Where the signal cable leaves a servo motor's flat top, it needs an elbow that turns it forward, holds it against a pull and keeps water out.

Measure from the centre of the window in the cover plate, which is 11 mm across the motor and 6 mm along it. The thin lead inside, 2 mm thick, comes up through this window. Two M3 threads lie 10 mm either side of the centre, across the motor, and a flat gasket lies underneath. The cable's sheath is 6 mm; a ferrule 7.2 mm across and 4 mm long is crimped on it. The elbow is filled with resin before it is fitted. Heads of the plate's own screws, 5.6 mm wide, stand at ±14.5 mm both ways. Expect oil mist, knocks and IP67. Annual quantity is 4,000.

A small hollow elbow that takes knocks and oil is a moulding in PA6; one slide forms the cable's hole.

The foot is a 31 × 11 mm oval, which passes between the plate's screw heads and reaches over both M3 threads. It is 7.6 mm high and hollow underneath, to keep the walls even and to let the lead rise.

The hood on it is 17 mm high with walls of 1.5 to 1.8 mm. Its spout looks forward, with the cable's axis 11.5 mm above the gasket, so the lead has height to bend in. The hole flares from about 6.1 mm inside to 6.4 mm at the mouth. The 6 mm sheath passes, but the 7.2 mm ferrule cannot. A pull on the cable therefore lands on the wall of the spout, and not on the lead's plug or the resin alone.

The room inside is open below, so resin is poured in with the elbow upside down. The back is rounded where the lead turns.

The part in build123d (millimetres):

```python
"""Signal outlet."""

import math
from build123d import *

DRAFT = 1.5
CORE_DRAFT = 3
CLEAR = {3: 3.4, 4: 4.5, 6: 6.6}
OUTLET_BASE, OUTLET_BASE_H, OUTLET_EARS, HOOD_D, HOOD_H, SPOUT_Z, SPOUT_L = (11, 31), 7.6, 20, 12, 17, 11.5, 9
HOOD_WALL = 1.5
SPOUT_D = 6.5
SPOUT_FLARE = 6
HIGH = (Align.CENTER, Align.CENTER, Align.MAX)
CUT, OWN = Mode.SUBTRACT, Mode.PRIVATE


def tan(degrees):
    return math.tan(math.radians(degrees))


def polar(r, angle):
    return r * math.cos(math.radians(angle)), r * math.sin(math.radians(angle))


def circle_of(r, count, first=0):
    return [polar(r, first + k * 360 / count) for k in range(count)]


def at(points, z):
    return Locations(*[(x, y, z) for x, y in points])


def hole(d, depth):
    Cylinder(d / 2, depth, align=HIGH, mode=CUT)


def post(d, length, draft=DRAFT, mode=Mode.ADD):
    """A drafted boss or core pin that hangs from the current places."""
    Cone(d / 2 - length * tan(draft), d / 2, length, align=HIGH, mode=mode)


def core_draft(depth):
    return min(CORE_DRAFT, round(9.8 / math.sqrt(abs(depth)), 1))


def hollowed(sketch, depth):
    """Pockets that keep a moulding's walls even"""
    drafted(sketch, depth, core_draft(depth), CUT)


def drafted(sketch, length, angle=DRAFT, mode=Mode.ADD):
    """Extrudes a sketch, with walls that lean in by the angle."""
    walls = []
    for face in sketch.faces():
        way = face.normal_at() * math.copysign(1, length)
        prism = Solid.extrude(face, way * abs(length))
        sides = [f for f in prism.faces() if abs(f.normal_at().dot(way)) < 0.5]
        walls.append(prism.draft(sides, Plane(face.center(), z_dir=way), angle))
    add(walls, mode=mode)


OUTLET_EAR_HOLES = circle_of(OUTLET_EARS / 2, 2, 90)


def hood(wall):
    """The elbow of the outlet; with a wall, the room in it."""
    back, top, half = wall - HOOD_D / 2, HOOD_H - wall, HOOD_D / 2 - 1.2 * wall
    with BuildPart() as p:
        with BuildSketch(mode=OWN) as plan:
            with Locations((back, 0)):
                RectangleRounded(SPOUT_L - wall - back, 2 * half, 1.5 - wall / 2, align=(Align.MIN, Align.CENTER))
        drafted(plan.sketch, top + 1)
        with BuildSketch(Plane.XZ) as side:
            Polygon((back - 0.3, 0), (SPOUT_L + 1, 0), (SPOUT_L + 1, top), (back - 0.3, top), align=None)
            fillet(side.vertices().group_by(Axis.Y)[-1].sort_by(Axis.X)[0], 11 - wall)
        extrude(amount=HOOD_D, both=True, mode=Mode.INTERSECT)
        with BuildSketch(Plane.YZ) as front:
            Rectangle(2 * half + 0.2, top + 0.1, align=(Align.CENTER, Align.MIN))
            fillet(front.vertices().group_by(Axis.Y)[-1], half - 0.5)
        extrude(amount=HOOD_D, both=True, mode=Mode.INTERSECT)
    return p.part


with BuildPart() as p:
    with BuildSketch():
        SlotOverall(OUTLET_BASE[1], OUTLET_BASE[0], rotation=90)
    extrude(amount=OUTLET_BASE_H, taper=DRAFT)
    fillet(p.faces().sort_by(Axis.Z)[-1].edges(), 1)
    add(hood(0))
    add(hood(HOOD_WALL), mode=CUT)
    with BuildSketch(mode=OWN) as room:
        SlotOverall(OUTLET_EARS - 7.4, OUTLET_BASE[0] - 4.4, rotation=90)
    hollowed(room.sketch, OUTLET_BASE_H - 2.4)
    with Locations(Location((SPOUT_L, 0, SPOUT_Z), (0, 90, 0))):
        post(SPOUT_D, 2 * HOOD_WALL, SPOUT_FLARE, CUT)
    with at(OUTLET_EAR_HOLES, OUTLET_BASE_H):
        hole(CLEAR[3], OUTLET_BASE_H)

result = p.part
```
